A robot lifts totes on two flat rails that stand above a lifting plate. Shelf arms pass between plate and rails, so the rails need supports at four places. This part is one support; 6,000 are needed a year.

- It holds the rail's underside 90 mm above the plate's top face. Both are aluminium, 5 mm thick, and can be drilled.
- It stands 171 mm from the robot's centre line. Nothing may reach within 150 mm of that line.
- Load: 200 N downward, and 35 N at the top along the direction of travel when the robot stops hard.
- It must not turn about its own axis.
- The rail's top must stay flat, because totes slide onto it.
- A sensor cable runs up the outer face of two of the four, held by a cable tie round the post.

The loads are small: 35 N at 90 mm is 3.2 Nm, which bends a 15 × 25 mm bar with about 2 MPa. The fastening sets the size instead.

Two M5 threads in each end, 13 mm apart, stop the post from turning. Along the 25 mm side they leave 3.5 mm of metal outside each thread, and across the 15 mm side 5 mm. The long side lies along the direction of travel. The inner face is 163.5 mm from the centre line, clear of the arms' space.

So the post is a length of 6061 flat bar, sawn to 90 mm and tapped from both ends. There are no flanges or welds, and the rail can be held by countersunk screws that leave its top flat. The long edges are rounded to 2 mm, which also spares the cable tie round it. Powder coating finishes it.

CAD program (CadQuery, mm):

```python
"""Post."""

import cadquery as cq

PITCH = {3: 0.5, 4: 0.7, 5: 0.8, 6: 1.0, 8: 1.25}
THREAD_L = {3: 9, 4: 9, 5: 13, 6: 12}
POST_T = 15
POST_W = 25
POST_H = 90
POST_EDGE = 2
POST_HOLES = 13


def tapped(d, depth=None):
    """Blind threads, drilled three pitches deeper."""
    depth = depth or THREAD_L[d]
    drill = d - PITCH[d]
    drill_depth = depth + 3 * PITCH[d]
    return (
        cq.Workplane("XZ")
        .polyline(
            [
                (0, 0),
                (0, -drill_depth - 0.3 * drill),
                (drill / 2, -drill_depth),
                (drill / 2, -depth),
                (d / 2, -depth),
                (d / 2, 0),
            ]
        )
        .close()
        .revolve(360, (0, 0), (0, 1))
    )


thread = tapped(5).val()
holes = (
    cq.Workplane("XY", origin=(0, 0, POST_H))
    .pushPoints([(0, -POST_HOLES / 2), (0, POST_HOLES / 2)])
    .eachpoint(lambda loc: thread.moved(loc), useLocalCoordinates=True)
)

post = (
    cq.Workplane("XY")
    .box(POST_T, POST_W, POST_H, centered=(True, True, False))
    .edges("|Z")
    .fillet(POST_EDGE)
    .cut(holes)
    .cut(holes.rotate((0, 0, POST_H / 2), (1, 0, POST_H / 2), 180))
)

result = post
```
